Each removable panel of a steel cabinet is held by one M5 screw in every corner, and this part takes that screw. The screw stands 25 mm in from the side of a steel post and 25 mm from the tube above or below. The panel is 1.5 mm sheet, flush with the frame, and the part lies against its back. A stiffening lip on the panel's edge comes within 20 mm of the screw's centre, above or below it. A panel weighs up to 9 kg, and a slap on the stop button in one of them can push 300 N inward on a single corner. The frame is welded and then powder coated. With twelve in each cabinet set, 360 are needed a year.

This is a small bracket that reaches 25 mm from a post and must end up exactly behind a hole in a panel. I cut it by laser from 5 mm S235, which welds straight to the post. It is 40 mm long, so 15 mm of metal lies beyond the screw, and 34 mm high, which leaves 3 mm to the panel's lip.

A push of 300 N at 25 mm bends the root with 7.5 N·m. The root's modulus is 34 x 5²/6 = 142 mm³, so the stress is 53 MPa. The 5 mm also gives an M5 thread six turns, and no nut is needed behind it. Welding will shift the tab a little, so the hole is drilled and tapped only once it sits on the frame. A plug then keeps the powder out of the thread while the frame is coated.

The part in build123d (millimetres):

```python
"""Panel tab. Its origin is the screw's centre on the face that lies against the panel; x points away from the post, y runs along the post, and z points out of the cabinet."""

from build123d import *

UP = (0, 0, 1)
RIGHT = (1, 0, 0)
BACK = (0, 1, 0)
CUT = Mode.SUBTRACT
TAB_T = 5
TAB_INSET = 25


def at(point, way=UP, across=None):
    """A place whose z axis points along way, and whose x axis points across."""
    return Plane(point, x_dir=across or (BACK if way[0] else RIGHT), z_dir=way).location


def block(xs, ys, zs, mode=Mode.ADD):
    with Locations((min(xs), min(ys), min(zs))):
        Box(*(abs(b - a) for a, b in (xs, ys, zs)), align=Align.MIN, mode=mode)


def both(size):
    return (-size / 2, size / 2)


def drilled(points, way, d, depth):
    with Locations(*[at(p, way) for p in points]):
        Cylinder(d / 2, depth, align=(Align.CENTER, Align.CENTER, Align.MAX), mode=CUT)


with BuildPart() as part:
    block((-TAB_INSET, 15), both(34), (-TAB_T, 0))
    drilled([(0, 0, 0)], UP, 5, TAB_T)

result = part.part
```
